This tray carries the flight battery in a foam model aircraft. The pack is 140 × 35 × 35 mm and 330 g. It must sit against a bulkhead in front or anywhere up to 107 mm further aft, held by two 25 mm straps with a 25 mm square grip pad under each.

Measure from the bulkhead and the centre line. The seat between the fuselage walls has these half widths: 19.3 mm at 0, 23.3 at 16, 27.5 at 41, 31.6 at 76, 34.9 at 126, 36.3 at 176 and 37 at 284, where it ends. It is a groove 2.1 mm high in the walls. Solid foam supports the tray over the first 18 mm, then a ledge along each wall, 6 mm wide from 41 mm aft.

Two 3.2 mm leads go down beside one wall and up beside the other, between 81 and 92 mm. Speed controllers stand on both walls from 106 to 158 mm, 24 to 35 mm out. Cooling air from below is turned up by a baffle at 131 mm.

Load 5 g; 5,000 a year.

The tray spreads the pack's load to both ledges. At 5 g that is 16 N, 8 N a side. With the pack fully aft, the openings leave about 63 mm of wood on the line through the strap slots, about 13 mm inboard of the ledge, and 2 mm plywood sees about 2.5 MPa there. The weakest line is the centre line: it keeps 96 mm of wood, but the load on the pads acts about 24 mm from the ledge, which makes about 3 MPa. The worst place for the pack is about 70 mm aft, where the windows leave only 65 mm of wood on the centre line, which makes about 4 MPa. Laser cutting suits an outline with this many openings.

The tray is 284 mm long and follows the walls with 0.1 mm of play. Four pairs of slots, 27 × 3 mm, stand 56, 116, 171 and 226 mm from the bulkhead, so two straps reach the pack at either end of its travel. The slots lie 18.5 mm off centre, close beside the pack.

A notch in each edge from 81 to 92 mm reaches in to 21.5 mm and lets the leads pass inside the ledge. A 26 × 6 mm vent under each controller ends just ahead of the baffle, where the air turns up. Five windows clear of the strap positions save weight and leave wood under the pads. The fourth window is 24 mm wide, like the three ahead of it, which leaves nearly 7 mm of wood to the slots. At 44 mm, the width of the fifth, it would leave a web of only 0.6 mm to the third pair of slots and 1.6 mm to the fourth, and the thinner one would char through or break.

CAD program (CadQuery, mm):

```python
"""Battery tray. X runs aft and is 74 at the bulkhead; Y is 0 on the centre line, Z on the underside."""

import cadquery as cq

SIDES = LEFT, RIGHT = -1, 1
PLY_T = 2
TRAY = [(74, 19.2), (90, 23.2), (115, 27.4), (150, 31.5), (200, 34.8), (250, 36.2), (358, 36.9)]
TRAY_WINDOWS = [(100, 0, 28, 24), (160, 0, 32, 24), (221, 0, 18, 24), (272, 0, 26, 24), (338, 0, 28, 44)]  # x, y, length, width; narrow where strap slots are near
TRAY_VENT, TRAY_NOTCH_X, TRAY_NOTCH_Y = (191, 26, 26, 6), (155, 166), 21.5  # under each controller, as a window; for the supply leads
BATTERY = (140, 35, 35)
STRAP_X = (130, 190, 245, 300)
STRAP_W = 25


def middle(pair):
    return (pair[0] + pair[1]) / 2


def span(pair):
    return pair[1] - pair[0]


def both_sides(rows):
    """A closed outline from rows of x and half width."""
    return [(x, -half) for x, half in rows] + rows[::-1] + [(rows[0][0], -rows[0][1])]


def rounded_plate(x, y, length, width, radius):
    """A ply-thick rectangle with rounded corners, centred on x, y."""
    return (
        cq.Workplane("XY")
        .rect(length, width)
        .extrude(PLY_T)
        .edges("|Z")
        .fillet(radius)
        .translate((x, y, 0))
    )


outline = cq.Sketch().polygon(both_sides(TRAY)).vertices().fillet(3).reset()
tray = cq.Workplane("XY").placeSketch(outline).extrude(PLY_T)

for side in SIDES:
    tray = tray.cut(rounded_plate(middle(TRAY_NOTCH_X), side * 2 * TRAY_NOTCH_Y, span(TRAY_NOTCH_X), 2 * TRAY_NOTCH_Y, 2))

for x, y, length, width in (*TRAY_WINDOWS, *((TRAY_VENT[0], side * TRAY_VENT[1], *TRAY_VENT[2:]) for side in SIDES)):
    tray = tray.cut(rounded_plate(x, y, length, width, min(5, width / 3)))

for x in STRAP_X:
    for side in SIDES:
        tray = tray.cut(rounded_plate(x, side * (BATTERY[1] / 2 + 1), STRAP_W + 2, 3, 1))

result = tray
```
